Design the seal between a chemical cabinet's door and its front wall. Air should enter by the door's vents, not round its edge, while the exhaust holds 250 Pa of draught inside.

Heights are from the site floor. The opening is 642 mm wide, from 482 to 1,925 mm, with 8 mm corners. The door is 684 mm wide, from 459 to 1,947 mm, with 32 mm corners, and both are centred on the bay. Shut, the door stands 3 mm off the wall. That gap applies on a land 7 mm wide round the opening; beyond it the wall is cut back by 1 mm over a further 14 mm.

Two hand latches pull the door shut, so the closing force must stay low. The seal stays on the PVC door when it opens. Acid and alkali fumes and drips reach it. Annual quantity: 80.

A hand-latched door needs a seal that gives way easily. Closed-cell foam does, and it doesn't soak up drips as open-cell foam would. It must be EPDM, which withstands both acid and alkali; polyurethane foam doesn't. It is cut flat from 4 mm sheet as one frame, so there are no corner joints to leak, and bonded to the door.

On the land the foam is squeezed from 4 to 3 mm, a quarter of its thickness. Over the cut-back wall the gap is 4 mm, so there it isn't squeezed at all. The land's area is about 29,000 mm² of the frame's 82,000, which cuts the closing force to about a third of that for the full width. The rest of the width serves the bond to the door.

The inner edge follows the opening, 642 x 1,443 mm. The outer edge is 680 x 1,484 mm, 2 mm inside the door's edge all round, so the foam doesn't stick out where hands and drums pass. Its 30 mm corners run parallel to the door's.

CAD program (build123d, mm):

```python
"""Door gasket, drawn lying flat: x from the bay's middle, y is the height from the site floor, z runs from the wall's side to the door's."""

from build123d import *

CLEAR = {4: 4.5, 5: 5.5, 6: 6.6, 8: 9, 10: 11}
OPENING_W, OPENING_R = 642, 8
SILL_Z, LINTEL_Z = 482, 1925
PANE_W = 684
PANE_R = 32
GASKET_T = 4
DOOR_Z = (459, 1947)
Z = Vector(0, 0, 1)
ON_BASE = (Align.CENTER, Align.CENTER, Align.MIN)


def rod(d, starts, way, length, mode=Mode.ADD):
    with Locations(*[Plane(start, z_dir=way) for start in (starts if isinstance(starts, list) else [starts])]):
        Cylinder(d / 2, length, align=ON_BASE, mode=mode)


def drill(d, starts, way, depth):
    rod(d, starts, way, depth, Mode.SUBTRACT)


def through(d, spots, thickness):
    drill(d, [(u, v, 0) for u, v in spots], Z, thickness)


def plate(u0, u1, v0, v1, thickness, radius=0, plane=Plane.XY, mode=Mode.ADD):
    with BuildSketch(plane) as sketch, Locations(((u0 + u1) / 2, (v0 + v1) / 2)):
        RectangleRounded(u1 - u0, v1 - v0, radius) if radius else Rectangle(u1 - u0, v1 - v0)
    extrude(sketch.sketch, thickness, mode=mode)


def window(u0, u1, v0, v1, thickness, radius, plane=Plane.XY):
    plate(u0, u1, v0, v1, thickness, radius, plane, Mode.SUBTRACT)


pane_z = DOOR_Z
opening_z = (SILL_Z, LINTEL_Z)
screws = ()

with BuildPart() as part:
    plate(2 - PANE_W / 2, PANE_W / 2 - 2, pane_z[0] + 2, pane_z[1] - 2, GASKET_T, PANE_R - 2)
    window(-OPENING_W / 2, OPENING_W / 2, *opening_z, GASKET_T, OPENING_R)
    if screws:
        through(CLEAR[6], screws, GASKET_T)

result = part.part
```
